- Forms the outer wall of a four-pin power socket on a vacuum furnace. It guides the plug, lets it in one way round only, and takes its coupling nut.
- Datum: the rim of the feedthrough body behind it, 31 mm across. A spigot 26.9 mm in diameter stands 0.5 mm proud of the rim. Inside that, a lip of 18.5 mm and a thin 17 mm sleeve reach outward.
- Ceramic floor of the socket: 9.5 mm out from the datum. The plug enters 19 mm deep, down to this floor.
- Pins: four, 2.4 mm thick, on an 8 mm circle, ending 25.1 mm from the datum.
- Plug: its nose fits a 24 mm bore, with a keyway for a key 2 mm wide and 1.1 mm high, midway between two pins. Its nut is 1 1/8-18 UNEF.
- Room: a neighbouring guard comes to about 25 mm from the axis.
- Stands in air; baked at 250 °C. 200 needed a year.

A plug 19 mm deep over a floor at 9.5 mm puts the mouth at 28.5 mm, and that is the shell's length. The pins then end 3.4 mm inside, protected from knocks.

The outside is turned from 316L, which can be welded to the feedthrough body and withstands the bake. The rear 14.5 mm are plain, 31.8 mm across. The 1 1/8-18 thread follows, behind a 3 mm relief of 26.6 mm, which lets the threading tool run out. The wall there is 1.3 mm.

A lathe cannot leave a key standing in a bore, so the 24 mm bore and its key are wire-cut together. The profile runs the full length, because the wire has to pass right through. The bore also clears the 18.5 mm lip.

At the rear, a 27 mm recess 1 mm deep fits over the spigot and centres the shell on the pins. It is deeper than the spigot is high, so the shell seats on the rim.

CAD program (build123d, mm):

```python
"""Connector shell. Takes a keyed four-pin plug, 19 deep. The thread is 1 1/8-18 UNEF, as on MIL-DTL-5015 shell size 18."""

from build123d import *

SPIGOT_D, SPIGOT_L = 27, 1
SHELL_D, SHELL_BORE, SHELL_L, SHELL_PLAIN_L = 31.8, 24, 28.5, 14.5
SHELL_THREAD = 25.4 * 9 / 8
RELIEF_D = 26.6
RELIEF_L = 3
KEY_W, KEY_H = 2, 1.1
UP = (Align.CENTER, Align.CENTER, Align.MIN)


def turned(profile):
    """A solid of revolution from (radius, z) corners."""
    with BuildPart() as piece:
        with BuildSketch(Plane.XZ):
            with BuildLine():
                Polyline(profile, close=True)
            make_face()
        revolve(axis=Axis.Z)
    return piece.part


def tube(d, bore, length, bores=1, pitch=0):
    with BuildPart() as piece:
        with BuildSketch():
            Circle(d / 2)
            with GridLocations(0, pitch, 1, bores):
                Circle(bore / 2, mode=Mode.SUBTRACT)
        extrude(amount=length)
    return piece.part


SHELL_OUTSIDE = [(SHELL_D / 2 - 0.7, 0), (SHELL_D / 2, 0.7), (SHELL_D / 2, SHELL_PLAIN_L - 0.5), (SHELL_D / 2 - 0.5, SHELL_PLAIN_L),
                 (SHELL_THREAD / 2, SHELL_PLAIN_L), (SHELL_THREAD / 2, SHELL_L - 1), (SHELL_THREAD / 2 - 1, SHELL_L)]

with BuildPart() as shell:
    add(turned([(0, 0), *SHELL_OUTSIDE, (0, SHELL_L)]))
    with BuildSketch():
        Circle(SHELL_BORE / 2)
        with Locations((SHELL_BORE / 2, 0)):
            Rectangle(2 * KEY_H, KEY_W, mode=Mode.SUBTRACT)
    extrude(amount=SHELL_L, mode=Mode.SUBTRACT)
    Cylinder(SPIGOT_D / 2, SPIGOT_L, align=UP, mode=Mode.SUBTRACT)
    with Locations((0, 0, SHELL_PLAIN_L)):
        add(tube(SHELL_D, RELIEF_D, RELIEF_L), mode=Mode.SUBTRACT)

result = shell.part
```
